For 300 pieces a year, two per drone:

- Front end of a tail tube; it plugs into the boom and is drawn home by a hand-turned collar.
- Datum: the joint face, counted aft.
- Boom side: a bore of 26, 23 deep, in a face 33 across.
- Tail tube: carbon, 30 × 27, starting at 4, crossed by two M3 screws at 27.
- The collar's inner lip, bored 30.4, bears from behind at 4.
- The collar holds an O-ring, 34 × 1.6, in a groove 36.6 across, from -1 to 2.4. The ring must be squeezed by 15 to 25% on this piece, so that the collar cannot shake loose, and must slide on uncut.
- A cable plug of 20.9 is bonded inside.
- Bending 7 N m; rain, dust, daily coupling.

This is a chain of concentric fits with a small bending load, so it is turned from 6061 and anodised.

The pilot is 25.92 mm, 0.08 mm under the boom's bore, and 22 mm long, so the faces meet before it bottoms. With the 21 mm bore for the cable plug, 7 N m gives about 7 MPa there. The other end, 26.9 mm across, is glued 36 mm deep into the tail tube and carries two M3 threads for its screws.

Between them stands a 4 mm flange. The tube stops on its back, and the collar's lip presses there. At 34 mm across it leaves 1.3 mm for the 1.6 mm ring, a squeeze of 19%.

The ring comes on from behind, so the flange's rear edge is an 18° cone, 1.6 mm long. Tumbling rounds the cone's edges so they do not cut the rubber. The full diameter ends at 2.4 mm, just where the groove ends.

The part in CadQuery (millimetres):

```python
"""Tail sleeve. Bonded in the tail's tube, and pinned by two screws, whose heads keep the loose collar near. The collar's ring rides up the cone on its flange."""

import math
import cadquery as cq

BOND = 0.1
SLEEVE_SCREW_Y = 889
COUPLING_Y = 862
TAIL_TUBE = (30, 27, COUPLING_Y + 4, 1110)
TAIL_PLUG_D = 18

PILOT_D = 26
PILOT_L = 22
FLANGE_D = 34
FLANGE_T = 4
SLEEVE_SEAT, SLEEVE_END, SLEEVE_BORE = TAIL_TUBE[1] - BOND, 40, TAIL_PLUG_D + 3
LEAD_IN_L, LEAD_IN_ANGLE = 1.6, 18  # on the flange's rear edge, for the O-ring (ISO 3601-2)
SLEEVE_SCREW_Z = SLEEVE_SCREW_Y - COUPLING_Y

pilot, seat, bore, flange = PILOT_D / 2 - 0.04, SLEEVE_SEAT / 2, SLEEVE_BORE / 2, FLANGE_D / 2
lead_in = [(flange, FLANGE_T - LEAD_IN_L), (flange - LEAD_IN_L * math.tan(math.radians(LEAD_IN_ANGLE)), FLANGE_T)]
part = (
    cq.Workplane("XZ")
    .polyline([(bore, -PILOT_L), (pilot - 0.8, -PILOT_L), (pilot, 0.8 - PILOT_L), (pilot, 0), (flange, 0), *lead_in, (seat, FLANGE_T),
               (seat, SLEEVE_END - 0.8), (seat - 0.8, SLEEVE_END), (bore, SLEEVE_END)])
    .close()
    .revolve(360, (0, 0, 0), (0, 1, 0))
)
screw_holes = cq.Workplane("YZ", origin=(0, 0, SLEEVE_SCREW_Z)).circle(3 / 2).extrude(20, both=True)

result = part.cut(screw_holes)
```
